- Hangs a hand-held robot pendant on the side of a cart. The user lifts it off and drops it back many times a day, often without looking.
- Datum: the pendant's flat back. The cart's hanger is an upright plate 6 mm thick; its near face is 4.4 mm from the datum and its far face 10.4 mm.
- The hanger has a notch 38 mm wide and 10 mm deep in its top edge, open above and behind.
- The pendant has two pilot holes for 2.9 mm tapping screws, 18 mm apart, 34.5 mm below the notch's floor.
- The pendant weighs about 2 kg with its hanging cable; allow for a 100 N tug.
- Coolant mist.
- Quantity: 200 a year.

Dropping the pendant on without looking asks for play. The hook is a U of 2 mm steel strip, 36 mm wide in the 38 mm notch. Its inner gap is 9.4 mm over a 6 mm plate, which leaves 2.4 mm in front and 1 mm behind. A 2.9 mm pan head would take the front gap away: it stands 2.4 mm off the long leg, so it would scrape the hanger and leave only 1 mm of play. So both holes have a 90° countersink, 6.3 mm wide on the hanger's side, for countersunk 2.9 mm screws; it goes 1.45 mm into the 2 mm strip. The heads lie flush, and all 3.4 mm of play stays.

The long leg, 48 mm, lies on the pendant's back with two 3.4 mm holes, 36.5 mm below the hook's top. The short leg reaches 14 mm below the notch's floor, so a bump doesn't throw the pendant off but a small lift frees it.

A 100 N tug acts 6.4 mm from the long leg: 640 N mm on a section of 36 x 2² / 6 = 24 mm³ is 27 MPa, fine for stainless steel 1.4301, which yields above 200 MPa. The blank is laser-cut, countersunk and formed over a mandrel, since the short leg folds back over the long one. Inner radii are 1 mm. Powder coating on plain DC01 would keep rust away except under the bridge, where the hanger's edge rubs it through and the coolant mist reaches bare steel. So the strip is stainless steel 1.4301, which needs no coat. The two screws are stainless as well, since zinc-plated ones would rust early beside it in the mist.

The part in FreeCAD (millimetres):

```python
"""Pendant hook. Its long leg lies on the pendant's back, its bridge on the hanger.
Drawn lying down: z = 0 is the pendant's back, z points to the hanger, and x runs down from the hook's top.
Stainless steel 1.4301, uncoated."""

import FreeCAD as App
import Part
from FreeCAD import Vector

PENDANT = (300, 231, 50)
HOOK, HOOK_T, HOOK_LIP, HOOK_SCREWS = (36, 13.4, 48), 2, 16, [(-9, 186), (9, 186)]
HANGER_NOTCH = (HOOK[0] + 2, 10)
HOOK_TOP = PENDANT[1] + 1.5 - HANGER_NOTCH[1]
HOLE_R, SINK = 1.7, 1.45  # a screw hole's radius, and the depth of its 90 degree countersink


def folded(line, inner, width, thickness, radius):
    """A strip bent square at each inner point, centred on y = 0; line is its outside, inner its inside."""
    start = Vector(0, -width / 2, 0)
    points = [p + start for p in line + inner[::-1]]
    strip = Part.Face(Part.makePolygon(points + points[:1])).extrude(Vector(0, width, 0))
    for corners, r in ((line, radius + thickness), (inner, radius)):
        bends = [e for e in strip.Edges if any((e.CenterOfMass - p).Length < 0.01 for p in corners[1:-1])]
        strip = strip.makeFillet(r, bends)
    return strip


wide, across, long = HOOK
outside = [Vector(long, 0, 0), Vector(0, 0, 0), Vector(0, 0, across), Vector(HOOK_LIP, 0, across)]
inside = [
    Vector(long, 0, HOOK_T),
    Vector(HOOK_T, 0, HOOK_T),
    Vector(HOOK_T, 0, across - HOOK_T),
    Vector(HOOK_LIP, 0, across - HOOK_T),
]
hook = folded(outside, inside, wide, HOOK_T, 1)
for x, y in HOOK_SCREWS:
    hook = hook.cut(Part.makeCylinder(HOLE_R, HOOK_T, Vector(HOOK_TOP - y, x, 0)))
    # the heads lie flush, clear of the hanger
    hook = hook.cut(Part.makeCone(HOLE_R, HOLE_R + SINK, SINK, Vector(HOOK_TOP - y, x, HOOK_T - SINK)))

result = hook
Part.show(result)
```
